- Holds the stator and front rotor bearing of a geared robot joint, and ties the gear to the fixed link. 1,500 a year.
- Datum: gear-side face, z = 0, motor side positive.
- Gear flange at z = 0: 70 mm outside, 55 mm bore 2.1 deep. M3 holes at radius 32: eight from 10°, four from −22.5°; 2 mm pin at 0°. Screws reach 8.5 mm in, at 3 kN each.
- Bearing: 27 mm outside, z 2.5 to 6.5.
- Bearing plate: 46 mm, seats at z = 2.5, four M2 at radius 19 from 45°; 27 × 1 O-ring round the bearing.
- Stator: 50 × 8 mm, z 10.5 to 18.5, windings 2.5 mm beyond each end, up to 100 °C.
- Middle ring at z = 25.5: 55 mm spigot 3.5 long, four M2.5 at radius 30 from 0°, 2 mm pin at radius 31, 20°.
- Bearing within 0.015 mm of both 55 mm fits. No grease may reach the motor. The gear must come off for repair.

Everything here is round and must run true, so the housing is turned from 6061-T6, then drilled, tapped and anodised. The second chucking is in a collet, which keeps the rear pilot true to the bearing seat.

- The front spigot is 55.01 mm, a transition fit that centres the gear with almost no play. Two notches, 6 × 1.5 mm, let a blade part that tight joint.
- A 1 mm shoulder, 25 mm across, backs the bearing.
- The stator seat is 50.1 mm, with a ledge below and a groove 2 mm wide and 0.3 mm deep for epoxy. Set at 120 °C, the bond stays pressed, because aluminium shrinks more than the core.
- Below the ledge the bore is 48.4 mm, and the winding there clears the metal by at least 0.5 mm.
- The M3 threads are 10 mm deep, so the 8.5 mm of screw is fully held.
- The plate's M2 holes are blind. About 0.8 mm of metal is left past the drill point, which keeps grease out of the motor.

The part in CadQuery (millimetres):

```python
"""Motor housing."""

import math
import cadquery as cq

FRAME_D = 70
RING_Z, RING_H, FLEX_T = 4, 14, 2.5
HOUSING_H = 25.5
FLEX_Z = RING_Z + RING_H
HOUSING_Z = FLEX_Z + FLEX_T
EDGE, LEAD_IN, BREAK = 0.3, 0.4, 0.15
STATOR_PLAY = 0.1
CENTRING_PRESS = 0.01  # on diameter: the front spigot is a tight transition fit, which only centres
PITCH = {2: 0.4, 2.5: 0.45, 3: 0.5}
GEAR_SCREWS = (32, 4, -22.5)
GEAR_HOLES = (GEAR_SCREWS[0], 8, 10)
MIDDLE_SCREWS = (30, 4, 0)
PLATE_SCREWS = (19, 4, 45)
GEAR_DOWEL = (32, 1, 0)
MIDDLE_DOWEL = (31, 1, 20)
DOWEL_D = 2
DOWEL_SEAT = 4
GEAR_THREAD = 10
MIDDLE_THREAD = 6.5
PLATE_THREAD = 3.2
PLATE_DRILLED = 3.9
PLATE_RING = (27, 1)
GLAND_DEEP, GLAND_WIDE = 0.75, 1.4  # in cords
STATOR_D = 50
STATOR_Z = 31
STACK = 8
ROTOR_BEARING = (20, 27, 4)
FRONT_BEARING_Z = 23
NOTCH_W, NOTCH_H, NOTCH_DEEP, NOTCH_R = 6, 1.5, 2.5, 1.5
SPIGOT_D, FRONT_SPIGOT, REAR_SPIGOT = 55, 1.7, 3.5
PLATE_D, PLATE_T = 46, FRONT_BEARING_Z - HOUSING_Z
SHOULDER_D, SHOULDER_T, STATOR_LEDGE = 25, 1, 0.8
GLUE_GROOVE_W, GLUE_GROOVE_DEEP = 2, 0.3


def spots(*circles):
    """The centres of hole circles."""
    return [(radius * math.cos(a), radius * math.sin(a)) for radius, count, first in circles for a in (math.radians(first + 360 * k / count) for k in range(count))]


def chamfered(corners):
    """A closed half section of (diameter, z) or (diameter, z, chamfer), with its chamfers cut."""
    points = []
    for before, (d, z, *size), after in zip(corners[-1:] + corners, corners, corners[1:] + corners[:1]):
        for other in (before, after) if size else ():
            share = size[0] / math.hypot((other[0] - d) / 2, other[1] - z)
            points.append((d + (other[0] - d) * share, z + (other[1] - z) * share))
        if not size:
            points.append((d, z))
    return points


def turned(corners):
    """The half section, revolved about the z axis."""
    points = [(d / 2, z) for d, z in chamfered(corners)]
    return cq.Workplane("XZ").polyline(points).close().revolve(360, (0, 0, 0), (0, 1, 0))


def tap_drill(size):
    return size - PITCH[size]


def drill_depth(size, thread):
    return thread + 3 * PITCH[size]


def drilled_hole(d, depth):
    """Down from z = 0, ending in the drill's point."""
    return turned([(0, 0), (d, 0), (d, -depth), (0, -depth - d / 2 / math.tan(math.radians(70)))])


def tapped_hole(size, thread, drilled=None):
    drill = drilled_hole(tap_drill(size), drilled or drill_depth(size, thread))
    return drill.union(cq.Workplane("XY").circle(size / 2).extrude(-thread))


def from_above(hole, z, *circles):
    shape = hole.val()
    return cq.Workplane("XY", origin=(0, 0, z)).pushPoints(spots(*circles)).eachpoint(lambda loc: shape.moved(loc), True)


def from_below(hole, z, *circles):
    return from_above(hole.rotate((0, 0, 0), (1, 0, 0), 180), z, *circles)


WALL_TOP = PLATE_T + ROTOR_BEARING[2] + SHOULDER_T
STATOR_SEAT, STATOR_SEAT_Z = STATOR_D + STATOR_PLAY, STATOR_Z - HOUSING_Z
GLUE_GROOVE_Z = STATOR_SEAT_Z + (STACK - GLUE_GROOVE_W) / 2
PILOT_FLOOR = HOUSING_H - REAR_SPIGOT - 1
PLATE_GLAND_D, PLATE_GLAND_Z = PLATE_RING[0] + 2 * GLAND_WIDE * PLATE_RING[1], PLATE_T + GLAND_DEEP * PLATE_RING[1]
SPIGOT = SPIGOT_D + CENTRING_PRESS
HOUSING_FRONT = [(PLATE_D, -FRONT_SPIGOT, EDGE), (SPIGOT, -FRONT_SPIGOT, EDGE), (SPIGOT, 0), (FRAME_D, 0, EDGE), (FRAME_D, HOUSING_H, EDGE)]
HOUSING_REAR_BORE = [(SPIGOT_D, HOUSING_H, LEAD_IN), (SPIGOT_D, PILOT_FLOOR), (STATOR_SEAT, PILOT_FLOOR, LEAD_IN), (STATOR_SEAT, STATOR_SEAT_Z),
                     (STATOR_D - 2 * STATOR_LEDGE, STATOR_SEAT_Z), (STATOR_D - 2 * STATOR_LEDGE, WALL_TOP), (SHOULDER_D, WALL_TOP, BREAK)]
HOUSING_FRONT_BORE = [(SHOULDER_D, WALL_TOP - SHOULDER_T), (ROTOR_BEARING[1], WALL_TOP - SHOULDER_T), (ROTOR_BEARING[1], PLATE_GLAND_Z, EDGE),
                      (PLATE_GLAND_D, PLATE_GLAND_Z), (PLATE_GLAND_D, PLATE_T), (PLATE_D, PLATE_T)]
HOUSING = HOUSING_FRONT + HOUSING_REAR_BORE + HOUSING_FRONT_BORE

glue_groove = cq.Workplane("XY", origin=(0, 0, GLUE_GROOVE_Z)).circle(STATOR_SEAT / 2 + GLUE_GROOVE_DEEP).extrude(GLUE_GROOVE_W)
pry_notches = (
    cq.Workplane("XY")
    .pushPoints([(0, -FRAME_D / 2), (0, FRAME_D / 2)])
    .rect(NOTCH_W, 2 * NOTCH_DEEP)
    .extrude(NOTCH_H)
    .edges("|Z")
    .fillet(NOTCH_R)
)

result = (
    turned(HOUSING)
    .cut(glue_groove)
    .cut(pry_notches)
    .cut(from_below(tapped_hole(3, GEAR_THREAD), 0, GEAR_HOLES, GEAR_SCREWS))
    .cut(from_below(drilled_hole(DOWEL_D, DOWEL_SEAT), 0, GEAR_DOWEL))
    .cut(from_below(tapped_hole(2, PLATE_THREAD, PLATE_DRILLED), PLATE_T, PLATE_SCREWS))  # blind, so that no grease reaches the motor
    .cut(from_above(tapped_hole(2.5, MIDDLE_THREAD), HOUSING_H, MIDDLE_SCREWS))
    .cut(from_above(drilled_hole(DOWEL_D, DOWEL_SEAT), HOUSING_H, MIDDLE_DOWEL))
)
```
